A crop-spraying drone lands on stubble and field tracks. Design the landing leg for its left side.

Datum: the drone's centreline on the ground; x left, y aft, z up.

- Two vertical sockets take a 22 mm round at x = 165: the front one at y = −278 with its seat at z = 524, the rear one at y = 205 with its seat at z = 527. An M4 bolt crosses each, 22 mm below the seat, along x in front and along y at the rear.
- Two rubber sleeves, 34 mm outside and 100 mm long, push onto the leg and touch the ground. Their contacts must be at least 250 mm from the centreline and 500 mm apart.
- A brace clamps to the front leg at z = 256 and needs 45 mm of straight 22 mm round.
- A ridge 80 mm high midway between the contacts must not touch.
- Hard landing: 410 N on the front contact, 320 N on the rear.
- 300 a year; no budget for special tools.

One bent tube can do the whole job: down from the front socket, along the ground and up to the rear one, with no welds to soften the metal. I use 6061, 22 × 2 mm, bent in the softer T4 temper, then aged to T6 and anodised. All eight bends have the same 55 mm radius, 2.5 times the diameter, so one former makes them.

The feet run at x = 278. The sleeves sit at about y = −281 and +285, 566 mm apart. Between them the tube rises to an arch whose underside is 97 mm up. It clears the ridge, and the drone stands on two definite contacts per side instead of rocking on a long runner.

The toe is the hardest-worked place. 410 N acts 118 mm behind the front of its bend, which gives 48 N m. Over a section modulus of 577 mm³ that is 84 MPa, well under half of yield, without counting the arch's help. The front leg is straight where the brace clamps on.

CAD program (build123d, mm):

```python
"""Left landing loop."""

import math
from collections import namedtuple
from build123d import *

DECK_Z = 535
PLATE_T = 3
BELLY_Z = DECK_Z - PLATE_T
RAIL_X = 165
SMA_D = 6.35
SMA_PITCH = 25.4 / 36
CROSS_BOLT = 18
LEG_D = 22
LEG_WALL = 2
LEG_BEND = 55
LEG_SEAT = 8
FRONT_LEG_Y, REAR_LEG_Y, KNEE_Z = -278, 205, 438
FOOT_X = 278
FOOT_D = 34
TOE_Y = -418
HEEL_Y = 440
INSTEP_Y = 200
ARCH_X = 254
ARCH_Y = 118
ARCH_Z = 108
PITCH = {2.5: 0.45, 3: 0.5, 4: 0.7, 5: 0.8, 6: 1, SMA_D: SMA_PITCH}
Drilled = namedtuple("Drilled", "at along d depth thread reamed", defaults=[0, False])


def drill(holes):
    """Cuts plain and tapped holes in the part being built."""
    cutters = []
    for h in holes:
        mouth = Plane(h.at, z_dir=h.along)
        cutters.append(Solid.make_cylinder((h.d - PITCH[h.d] if h.thread else h.d) / 2, h.depth, mouth))
        if h.thread:
            cutters[-1] += Solid.make_cylinder(h.d / 2, h.thread, mouth)
    add(cutters, mode=Mode.SUBTRACT)


def tan(angle):
    return math.tan(math.radians(angle))


LEG_TOPS = [(FRONT_LEG_Y, BELLY_Z), (REAR_LEG_Y, DECK_Z)]
LEG_BOLT = LEG_SEAT + CROSS_BOLT + 4


def loop_points(side):
    (front, front_z), (rear, rear_z) = LEG_TOPS
    ground = FOOT_D / 2
    points = [(RAIL_X, front, front_z - LEG_SEAT), (RAIL_X, front, KNEE_Z), (FOOT_X, TOE_Y, ground), (FOOT_X, -INSTEP_Y, ground), (ARCH_X, -ARCH_Y, ARCH_Z),
              (ARCH_X, ARCH_Y, ARCH_Z), (FOOT_X, INSTEP_Y, ground), (FOOT_X, HEEL_Y, ground), (RAIL_X, rear, KNEE_Z), (RAIL_X, rear, rear_z - LEG_SEAT)]
    return [Vector(side * x, y, z) for x, y, z in points]


def loop_holes(side):
    return [Drilled(tuple(Vector(side * RAIL_X, y, z - LEG_BOLT) - Vector(along) * LEG_D / 2), along, 4.2, LEG_D + 2)
            for (y, z), along in zip(LEG_TOPS, ((1, 0, 0), (0, 1, 0)))]


points = loop_points(1)
d = LEG_D
wall = LEG_WALL
holes = loop_holes(1)

with BuildPart() as tube:
    with BuildLine() as path:
        start = points[0]
        for a, b, c in zip(points, points[1:], points[2:]):
            u, v = (b - a).normalized(), (c - b).normalized()
            run = LEG_BEND * tan(u.get_angle(v) / 2)
            Line(start, b - u * run)
            TangentArc(b - u * run, start := b + v * run, tangent=u)
        Line(start, points[-1])
    with BuildSketch(Plane(points[0], z_dir=points[1] - points[0])):
        Circle(d / 2)
        Circle(d / 2 - wall, mode=Mode.SUBTRACT)
    sweep(path=path.wire())
    if holes:
        drill(holes)

result = tube.part
```
